Under the deck of a test rig, all cables meet in one box; two are needed a year. One long side takes six M20 glands for motor cables and eight M25 glands for signals, 29 mm across flats, all at 42 mm spacing. One end takes two rectangular connectors, with cut-outs of 82 x 35 and 60 x 35 mm and four M4 screws each, 103 x 32 and 83 x 32 mm apart, and three M16 round sockets. The box hangs on four M5 studs at ±62 and ±150 mm from its middle; their spacers carry an earthed partition 55 mm below its top sheet, with motor power above and signals below. A lid with a 14 mm rim closes it from underneath, 1.5 mm clear of the walls' edges; two M3 screws hold it at each end, 55 mm either side of the middle and 5 mm below the rim's upper edge. For bonding, the deck has an M4 thread 65 mm from the box's middle, away from the glands, and 90 mm toward the connectors. The box needs earth points, and carries only its fittings and the pull of the cables.

Eight glands at 42 mm take 336 mm, so the box is 370 mm long. The smaller connector and the three round sockets side by side set the 190 mm width. The gland rows lie 29 and 90 mm from the top sheet, either side of the partition, and 130 mm of depth leaves room below them for the lid's rim.

At two a year, 1.52 mm sheet in 5052-H32 is laser cut with every hole and cut-out in the flat, then folded into an open tray. This alloy bends without cracking at an inside radius equal to its thickness, and the corners are relieved so the folds don't tear. The end walls have 4.2 mm holes for pressed-in M3 nuts, since the sheet is too thin to tap. A 4 mm hole takes the earth stud, and one of 4.5 mm in the top sheet lets the deck be bonded.

The model, in FreeCAD:

```python
"""Connector box, drawn upside down: z = 0 is the upper face of its top sheet, and z points down. The rig's cables come in at +x; the connectors and round sockets are at -y."""

import FreeCAD as App
import Part
from FreeCAD import Vector

X, Y, Z = Vector(1, 0, 0), Vector(0, 1, 0), Vector(0, 0, 1)


def corners(a, b):
    return [(i * a, j * b) for j in (-1, 1) for i in (-1, 1)]


def pair(a, b=0):
    return [(-a, b), (a, b)]


def on_x(pattern, x):
    return [(x, y, z) for y, z in pattern]


def on_y(pattern, y):
    return [(x, y, z) for x, z in pattern]


def on_z(pattern, z):
    return [(x, y, z) for x, y in pattern]


CLEARANCE = {3: 3.4, 4: 4.5, 5: 5.5, 6: 6.6, 8: 9, 10: 11, 12: 13.5}  # ISO 273
SHEET_T = 1.52
BOX = (190, 370, 130)
LID_H = 14
BOX_SCREWS, LID_SCREW_X, EARTH_AT = corners(62, 150), 55, (-130, 29)
DECK_BOND_AT = (-65, -90)
WAYS = [42 * (3.5 - k) for k in range(8)]  # the eight signal glands, along y; the motor glands share the middle six places
POWER_Z, SIGNAL_Z, POWER_GLAND, SIGNAL_GLAND = 29, 90, (20, 24), (25, 29)  # the two rows; thread and flats
MOTOR_PORT, DATA_PORT, PORT_W, PORT_SCREW_W = (82, 103, (0, POWER_Z)), (60, 83, (-42, SIGNAL_Z)), 35, 32
ROUND_PORTS, ROUND_PORT_D = {"Stop socket": 20, "Tracker socket": 47, "Sensor socket": 74}, 16


def hole(points, into, d, depth):
    """Cutters for through holes of one size, 1 mm over at both ends."""
    return [Part.makeCylinder(d / 2, depth + 2, Vector(*p) - into, into) for p in points]


def port_screws(port):
    return corners(port[1] / 2, PORT_SCREW_W / 2)


def channel(span, length, height, t):
    """A floor with two walls folded up at x = -span / 2 and span / 2, running along y."""

    def block(width, z, radius):
        box = Part.makeBox(width, length, height - z, Vector(-width / 2, -length / 2, z))
        bends = [
            e for e in box.Edges
            if abs(e.CenterOfMass.z - z) < 1e-4 and abs(abs(e.CenterOfMass.x) - width / 2) < 1e-4
        ]
        return box.makeFillet(radius, bends)

    return block(span, 0, 2 * t).cut(block(span - 2 * t, t, t))


def folded_tray(size, t):
    """A floor with four walls folded up at an inside radius of t; the corners have a square relief."""
    x, y, height = size
    along_y = channel(x, y - 4 * t, height, t)
    along_x = channel(y, x - 4 * t, height, t).rotated(Vector(0, 0, 0), Z, 90)
    return along_y.fuse(along_x).removeSplitter()


LID_Z = BOX[2] + 2 * SHEET_T

x, y, _ = BOX
tray = folded_tray(BOX, SHEET_T)

cutters = hole(on_z(BOX_SCREWS, SHEET_T), -Z, CLEARANCE[5], SHEET_T)
cutters += hole(on_z([DECK_BOND_AT], SHEET_T), -Z, CLEARANCE[4], SHEET_T)
cutters += hole([(x / 2, way, POWER_Z) for way in WAYS[1:7]], -X, POWER_GLAND[0] + 0.3, SHEET_T)
cutters += hole([(x / 2, way, SIGNAL_Z) for way in WAYS], -X, SIGNAL_GLAND[0] + 0.3, SHEET_T)
cutters += hole([(u, -y / 2, SIGNAL_Z) for u in ROUND_PORTS.values()], Y, ROUND_PORT_D + 0.3, SHEET_T)
for port in (MOTOR_PORT, DATA_PORT):
    cut, _, (u, z) = port
    corner = Vector(u - cut / 2, -y / 2 - SHEET_T, z - PORT_W / 2)
    cutters.append(Part.makeBox(cut, 3 * SHEET_T, PORT_W, corner))
    cutters += hole([(u + a, -y / 2, z + b) for a, b in port_screws(port)], Y, CLEARANCE[4], SHEET_T)
cutters += hole(on_x([EARTH_AT], -x / 2), X, 4, SHEET_T)
for side in (-1, 1):
    cutters += hole(on_y(pair(LID_SCREW_X, LID_Z - LID_H + 5), side * y / 2), Vector(0, -side, 0), 4.2, SHEET_T)

result = tray.cut(cutters)
Part.show(result)
```
